We need the foot plate of a rotating pipette stand, 3,000 a year. Heights are from the plate's underside.

A round column foot, 55 mm across with a 1.5 mm high edge, must be centred on top with its seat at height 6. An M6 countersunk screw (ISO 10642, head 13.44 mm) comes up the axis and clamps it with about 5 kN; nothing may touch the bench but bought rubber feet, 12 mm across and 3.5 mm thick.

In the worst case 0.96 kg stands above the plate, its centre 225 mm above the bench and 31 mm off the axis in any direction. The stand must not tip on a 10 degree slope. Stay within 200 mm across and 0.6 kg. Pipettes hang down to 14 mm above the bench at 76 mm radius. Expect water and 70% ethanol.

Weight low down is what stops the tipping, within 0.6 kg. A 180 mm aluminium disc, 5.5 mm thick at the rim and 7.5 mm inside, weighs 0.43 kg. With it, the total acts 21 mm off the axis and about 157 mm up, so a 10 degree slope brings it to 49 mm.

Four feet on a 165 mm circle put the tipping line at 58 mm; three would put it at 41 mm. Each foot sits in a recess 12.5 mm across and 1 mm deep, which leaves 2.5 mm under the plate.

The disc is laser-cut from plate and turned on both sides, then the foot recesses are milled. A recess 55.2 mm across and 1.5 mm deep centres the column and leaves 6 mm of metal. The countersink is 13.7 mm wide, so the screw head ends just under the face. Anodising protects it from the cleaning fluids.

The model, in FreeCAD:

```python
"""Base."""

import math

import FreeCAD as App
import Part
from FreeCAD import Vector

BREAK = 0.3  # chamfer at seams
BASE_Z = 2.5
BASE_D = 180
BASE_RIM = 5.5
BASE_H = 7.5
BASE_EDGE = 1.5
SEAT_DEPTH = 1.5
SCREW_HOLE = 6.6
COUNTERSINK_D = 13.7  # sinks an ISO 10642 M6 head just under the face
FEET = 4
FOOT_CIRCLE, FOOT_ANGLE = 165, 63
FOOT_H = 3.5
RECESS_D = 12.5
COLLAR_D = 55
SEAT_D = COLLAR_D + 0.2

r, seat = BASE_D / 2, SEAT_D / 2
slope = math.atan2(BASE_H - BASE_RIM, r - seat)

# rounded rim, tangent to the outer wall and the sloping top
center = Vector(r - BASE_EDGE, 0, BASE_RIM - BASE_EDGE * (1 - math.sin(slope)) / math.cos(slope))
sweep = math.pi / 2 - slope
rim = [center + Vector(math.cos(a), 0, math.sin(a)) * BASE_EDGE for a in (0, sweep / 2, sweep)]

outline = Part.makePolygon([
    rim[2],
    Vector(seat + BREAK * math.cos(slope), 0, BASE_H - BREAK * math.sin(slope)),
    Vector(seat, 0, BASE_H - BREAK),
    Vector(seat, 0, BASE_H - SEAT_DEPTH),
    Vector(0, 0, BASE_H - SEAT_DEPTH),
    Vector(0, 0, 0),
    Vector(r - 2 * BREAK, 0, 0),
    Vector(r, 0, 2 * BREAK),
    rim[0],
])
section = Part.Face(Part.Wire([Part.Arc(*rim).toShape()] + outline.Edges))
base = section.revolve(Vector(0, 0, 0), Vector(0, 0, 1), 360)

# 90 degree countersink, open at the underside
sink = Part.makeCone(COUNTERSINK_D / 2, SCREW_HOLE / 2, (COUNTERSINK_D - SCREW_HOLE) / 2)
screw = Part.makeCylinder(SCREW_HOLE / 2, BASE_H)
base = base.cut(screw.fuse(sink))

for i in range(FEET):
    angle = math.radians(FOOT_ANGLE + i * 360 / FEET)
    foot = Vector(math.cos(angle), math.sin(angle), 0) * (FOOT_CIRCLE / 2)
    base = base.cut(Part.makeCylinder(RECESS_D / 2, FOOT_H - BASE_Z, foot))

result = base.removeSplitter()
Part.show(result)
```
